A 370 g cylindrical battery pack, 58 mm across, slides into a 60 mm pocket on a robot that bumps down stairs. When the cover is shut, the pack's flat inner end stands 6 mm above the pocket's floor, and something there must keep it from rattling. In the middle of the floor a plug rises through a hexagon 14 mm across flats. Four screw heads, 7.6 mm wide and 2.2 mm high, sit at 16 mm either way from the centre in both directions. The pack is pulled out and replaced often. The pocket is dry, and 60 pieces are needed a year.

Only a soft piece can fill a gap that varies with pack and cover. I cut a plain ring from 8 mm foam sheet, which needs no tool. In the 6 mm gap it is squeezed by 2 mm, a quarter of its thickness, so it always presses the pack against the cover.

The 18 mm hole clears the plug's hexagon, which measures 16.2 mm over its corners. The screw heads come within 18.8 mm of the centre, so an outside diameter of 36 mm passes inside them with 0.8 mm to spare. The foam then lies flat on the floor, and is glued there so that it stays behind when the pack is pulled out. A larger disc would ride up on the heads and need cut-outs. The ring has no front or back and no angular position, so it can't be fitted wrongly.

The model, in CadQuery:

```python
"""Battery pad."""

import cadquery as cq

PAD_T = 8
PAD_D, PAD_HOLE_D = 36, 18

result = (
    cq.Workplane("XY")
    .circle(PAD_D / 2)
    .circle(PAD_HOLE_D / 2)
    .extrude(PAD_T)
)
```
